Each folding branch of the drone needs a hand-turned lock that makes its joint rigid in flight.

Measure along the branch from the fork's end face, positive toward the motor. The fork's stub has a Tr 34 x 3 thread from -17 to 0; behind it is a 34.8 mm collar. The branch's root butts on the stub at 0. It is 30.7 mm across up to 35.4, then a 45° cone down to 27.5 mm at 37. From there a 25 mm tube runs on. A stop on the tube has its face at 59. Unlocked, the part must be clear of the stub and stay on the tube.

The motor, at 369, lifts 50 N. A hose passes 23 mm from the axis. Wet or muddy gloves, sprays, 40 °C. Eight per machine, 24,000 a year.

The joint must carry 50 N x 369 mm = 18.5 N m without play, so the part works as a union nut. Its thread pulls on the stub while an inner 45° cone pushes the branch's root against the stub's face.

It runs from -16 to 41. Backed off six turns, or 18 mm, it meets the stop with its mouth 2 mm clear of the stub. A 31 mm bore guides it on the root, and a 26 mm neck clears the tube.

PA6-GF30 is strong and doesn't rust to its mate. The blank is injection moulded, cored from both ends. The bore, moulded undersize with draft, is then turned straight to 31 mm and the thread is cut on a lathe, with 2 mm chamfers at both ends so that no thin edge is left to break or cross. The thinnest wall, 2 mm at the thread's relief, sees about 9 MPa from the bending.

Twelve ribs give a wet glove its grip, and at 20 mm radius they clear the hose.

CAD program (build123d, mm):

```python
"""Lock sleeve. Union nut: it screws onto the fork's stub, and its inner cone presses the shoulder of the branch's root (the hinge end) against the stub's end. Its z runs along the branch toward the motor, and the fork's end face is at z = 74."""

import math
from build123d import *

DRAFT = 1
BRANCH_D = 25
STUB_END = 74
THREAD_D, THREAD_PITCH, THREAD_ANGLE, THREAD_CLEAR, THREAD_FROM = 34, 3, 30, 0.25, 58  # Tr 34 x 3 on the fork's stubs
HINGE_END_R = 15.35
HINGE_END_TO = 111
HINGE_END_CONE = 1.6
SLEEVE_R = 19.5
SLEEVE_END = 115
SLEEVE_GRIP = (66, 103)
SLEEVE_RIBS = 12
SLEEVE_RELIEF = 4


def slope(angle):
    return math.tan(math.radians(angle))


def both_hands(points):
    """An outline from its half on +y."""
    return [*points, *((p[0], -p[1], *p[2:]) for p in reversed(points) if p[1])]


def oblong(x0, x1, y0, y1, *r):
    return [(x0, y0, *r), (x1, y0, *r), (x1, y1, *r), (x0, y1, *r)]


def outline(points, plane=Plane.XY, inset=0):
    """A closed sketch through points (x, y) or (x, y, corner radius), drawn smaller all round by inset."""
    flat = [Vector(*p[:2]) for p in points]
    hand = math.copysign(1, sum(a.cross(b).Z for a, b in zip(flat, flat[1:] + flat[:1])))
    corners = []
    for before, here, after, p in zip(flat[-1:] + flat, flat, flat[1:] + flat[:1], points):
        a, b = (Vector(0, 0, hand).cross(edge.normalized()) for edge in (here - before, after - here))
        corners.append((here + (a + b) * inset / (1 + a.dot(b)), len(p) > 2 and p[2] - math.copysign(1, a.cross(b).Z * hand) * inset))
    with BuildSketch(plane) as sketch:
        Polygon(*[at for at, _ in corners][:: int(hand)], align=None)
        for at, radius in corners:
            if radius > 0:
                fillet(sketch.vertices().sort_by_distance(at)[0], radius)
    return sketch.sketch


def drafted(points, z0, z1, mode=Mode.ADD, draft=DRAFT, inset=0):
    """Feature: the outline at z0, drawn to z1 with draft."""
    with BuildPart() as prism:
        loft([outline(points, Plane.XY.offset(z0), inset), outline(points, Plane.XY.offset(z1), inset + abs(z1 - z0) * slope(draft))], ruled=True)
    add(prism.part, mode=mode)


def about_z(points, mode=Mode.ADD, inset=0):
    """Feature: the profile (r, z) revolved about Z."""
    with BuildPart() as ring:
        revolve(outline(points, Plane.XZ, inset), Axis.Z)
    add(ring.part, mode=mode)


def helix_ridge(section, pitch, turns):
    """The section (r, z) swept up a right-hand helix about Z that starts toward +x."""
    with BuildPart(mode=Mode.PRIVATE) as ridge:
        with BuildLine() as path:
            Helix(pitch, pitch * turns, section[0][0])
        sweep(outline(section, Plane.XZ), path=path.line, is_frenet=True)
    return ridge.part


NUT_MINOR_R = (THREAD_D - THREAD_PITCH) / 2
NUT_MAJOR_R = THREAD_D / 2 + THREAD_CLEAR
RELIEF_D, RELIEF_FROM, THREAD_CHAMFER = 2 * NUT_MAJOR_R + 0.1, STUB_END, 2


def thread_width(r, play):
    """Width at radius r of the stub's tooth (play < 0), or of the sleeve's groove (play > 0)."""
    return THREAD_PITCH / 2 + 2 * (THREAD_D / 2 - THREAD_PITCH / 4 - r) * slope(THREAD_ANGLE / 2) + play


def lock_thread(r0, r1, play, mode):
    """Feature: the lock's thread about Z between two radii, turn by turn, from before the sleeve's mouth to past the stub's end."""
    turn = helix_ridge(both_hands([(r, thread_width(r, play) / 2) for r in (r0, r1)]), THREAD_PITCH, 1)
    for k in range(-1, math.ceil((STUB_END - THREAD_FROM) / THREAD_PITCH)):
        add(Pos(0, 0, THREAD_FROM + k * THREAD_PITCH) * turn, mode=mode)


threaded = True

(grip0, grip1), neck_r, guide_r = SLEEVE_GRIP, BRANCH_D / 2 + 0.5, NUT_MINOR_R - (0 if threaded else 0.1)
cone = HINGE_END_TO - HINGE_END_CONE + HINGE_END_R  # on the cone, z = cone - r
with BuildPart() as sleeve:
    about_z([(0, THREAD_FROM), (SLEEVE_R - 0.2, THREAD_FROM), (SLEEVE_R, grip0), (SLEEVE_R - 0.2, RELIEF_FROM + SLEEVE_RELIEF + 1), (SLEEVE_R - 1.2, grip1), (SLEEVE_R - 1.5, SLEEVE_END - 2), (SLEEVE_R - 3, SLEEVE_END), (0, SLEEVE_END)])
    with PolarLocations(0, SLEEVE_RIBS):
        drafted(oblong(SLEEVE_R - 2.4, SLEEVE_R + 0.5, -1.8, 1.8), grip0, grip1)
    foot_r = guide_r - (0 if threaded else 0.45)
    about_z([(0, THREAD_FROM), (guide_r, THREAD_FROM), (foot_r, cone - foot_r), (neck_r, cone - neck_r), (neck_r + 0.1, SLEEVE_END), (0, SLEEVE_END)], Mode.SUBTRACT)
    if threaded:
        lock_thread(NUT_MINOR_R - 0.3, NUT_MAJOR_R, THREAD_CLEAR / 2, Mode.SUBTRACT)
        r, c = RELIEF_D / 2, THREAD_CHAMFER  # both ends of the thread are chamfered to its root
        about_z([(0, THREAD_FROM), (r, THREAD_FROM), (r - c, THREAD_FROM + c), (r - c, RELIEF_FROM - c), (r, RELIEF_FROM), (r, RELIEF_FROM + SLEEVE_RELIEF), (0, RELIEF_FROM + SLEEVE_RELIEF)], Mode.SUBTRACT)

result = sleeve.part
```
